Most of the power and control units of a 24 V service robot sit on one panel on its mast, worked on from behind through a hatch. Datum: the panel's middle; x toward the robot's left, y down.

- Mast: 40 mm wide, with M5 threads at (0, ±92). Their rims hold the panel 1 mm off the mast.
- Main board, on M3 studs 5 mm long: x = -75, 0 and 75, at y = -80 and 10.
- Units held by M4 x 8 screws through 2 mm lugs: fuse (-84, 28) and (-84, 84); relay (-52, 32) and (-52, 80); terminals (-26, 56) and (58, 56); breaker (82, 30) and (82, 82); diode (26, 90) and (66, 90).
- Nobody can reach behind it to hold a nut.
- Plugs are pushed home by hand up to 73 mm from the centre line.
- The diode and relay give off some heat.
- 300 a year.

With no access behind, every unit screws into the panel itself, so its thickness is a thread length. I use 4.76 mm aluminium sheet, laser-cut and tapped. It holds M3 and M4 without nuts or inserts, and it spreads the diode's heat.

The outline is 196 x 204 mm with 8 mm corners, just enough to hold all the units. There are six M3 and ten M4 threads. The M4 screws come through by just over 1 mm, more than the gap to the mast, but all of them lie outside its 40 mm width. The M3 studs at x = 0 do lie over the mast and come through by only 0.2 mm.

Two 5.5 mm holes on the centre line fix the panel. The panel stands on the two rims, clear of the mast's edge, so a plug at 73 mm pushes with that whole lever about the centre line. Even if only a 40 mm wide strip between the rims resisted, a push of 50 N would twist it by 0.005 rad, which is 0.4 mm at the plug, and bend it by 0.3 mm. Flat sheet of this thickness is stiff enough for that without bent flanges.

The part in CadQuery (millimetres):

```python
"""Electrics panel."""

import cadquery as cq

SIDES = (1, -1)  # left, right
CLEAR = {3: 3.4, 4: 4.5, 5: 5.5, 6: 6.6, 8: 9}  # clearance holes, ISO 273
T_BRACKET = 4.76
NOTCH_R = 8
FUSE = (22, 44, 20)
PANEL = (196, 204)
PANEL_SCREWS = 184
UNIT_ROW = 56
BRANCH_FUSE_AT, RELAY_AT, TERMINALS_AT, BREAKER_AT = [(x, UNIT_ROW) for x in (-84, -52, 16, 82)]
RELAY, TERMINALS, BREAKER = (32, 36, 34), (36, 72, 18), (24, 40, 20)
DIODE, DIODE_AT = (16, 28, 14), (46, 90)  # across the relay's contact: what the motors generate when the robot is pushed flows back to the batteries
EAR_L = 12
MAIN_BOARD_Y = -35
MAIN_HOLES = [(x, y) for x in (-75, 0, 75) for y in (-45, 45)]


def lugs(size, at=(0, 0)):
    """The two fixing holes of a bought electrical unit."""
    return [(at[0], at[1] + s * (size[1] + EAR_L) / 2) for s in SIDES]


def cross_lugs(size, at):
    """The same, for a unit that lies along x."""
    return [(at[0] + along, at[1]) for _, along in lugs(size)]


UNIT_SCREWS = lugs(FUSE, BRANCH_FUSE_AT) + lugs(RELAY, RELAY_AT) + cross_lugs(TERMINALS, TERMINALS_AT) + lugs(BREAKER, BREAKER_AT) + cross_lugs(DIODE, DIODE_AT)
BOARD_POSTS = [(x, MAIN_BOARD_Y + y) for x, y in MAIN_HOLES]
PANEL_HOLES = [(0, s * PANEL_SCREWS / 2) for s in SIDES]

panel = cq.Workplane("XY").box(*PANEL, T_BRACKET, centered=(True, True, False)).edges("|Z").fillet(NOTCH_R)
for d, places in ((3, BOARD_POSTS), (4, UNIT_SCREWS), (CLEAR[5], PANEL_HOLES)):
    panel = panel.faces(">Z").workplane(origin=(0, 0, 0)).pushPoints(places).hole(d)

result = panel
```
